Turning this rod frees a fishing reel's reverse lock: a lever at its rear end turns it, and its front end lifts a pawl. Positions are forward from the outer face of the body's rear wall.
- Runs in 4 mm holes through the rear wall and the front wall, whose outer face is at 44.2 mm. It is put in from the rear.
- Lever: pressed on behind the rear wall, within 6 mm.
- Pawl: at 50 to 51.5 mm. Locked, its edge stands 0.5 mm from the rod's axis and must be free; unlocked, it must be pushed at least 1.3 mm further.
- Stop pin: 1.5 mm, across the rod at 7.15 mm, 40° anticlockwise from the pawl's direction when locked, seen from the rear.
- A detent and a coil spring slide on it between the walls.
- Turns 80°, clockwise seen from the rear, to unlock. Thumb load: 10 N at 17.5 mm.
- Damp; 50,000 a year.

Detent, spring and lever go over its ends, so the rod is one plain diameter, 3.9 mm, without shoulders. It is 303 stainless bright bar, which machines freely and stands damp.

The cam is only a flat, 0.2 mm from the axis. Facing the pawl it leaves 0.3 mm free. Turned by 80° it brings the full radius round and pushes the pawl's edge about 1.4 mm. An equal flat at the rear end, on the same side, drives the lever. Both are 4.5 mm long.

The weakest section is this half-round. The thumb's 175 N mm gives about 55 MPa of shear there, two fifths of what the steel bears.

The stop pin's hole takes 38% of the diameter, 11.55 mm from the rear end. The rod is 57.2 mm long and ends 1.3 mm beyond the pawl.

CAD program (FreeCAD, mm):

```python
"""Cam rod.

Z runs forward from the rod's rear end, which is 4.4 mm behind the outer face
of the body's rear wall. Locked, the pawl lies toward +X.
ROD_ENDS and STOP_PIN_X are counted rearward from a point 24.8 mm forward of
that face.
"""

from math import cos, radians, sin

import FreeCAD as App
import Part
from FreeCAD import Vector

ROD_D = 3.9
ROD_ENDS = (29.2, -28)
ROD_CAM = 4.5
ROD_KEY = 4.5
CAM_FLAT = 0.2
STOP_PIN = (1.5, 10)
STOP_PIN_X = 17.65
LEVER_SWING = 40


def polar(r, angle, z=0):
    return Vector(r * cos(radians(angle)), r * sin(radians(angle)), z)


ROD_LENGTH = ROD_ENDS[0] - ROD_ENDS[1]

rod = Part.makeCylinder(ROD_D / 2, ROD_LENGTH)

for z0, length in ((0, ROD_KEY), (ROD_LENGTH - ROD_CAM, ROD_CAM)):
    flat = Part.makeBox(ROD_D, 2 * ROD_D, length, Vector(CAM_FLAT, -ROD_D, z0))
    rod = rod.cut(flat)

stop_pin_hole = Part.makeCylinder(
    STOP_PIN[0] / 2,
    2 * ROD_D,
    polar(-ROD_D, -LEVER_SWING, ROD_ENDS[0] - STOP_PIN_X),
    polar(1, -LEVER_SWING),
)
rod = rod.cut(stop_pin_hole)

result = rod
Part.show(result)
```
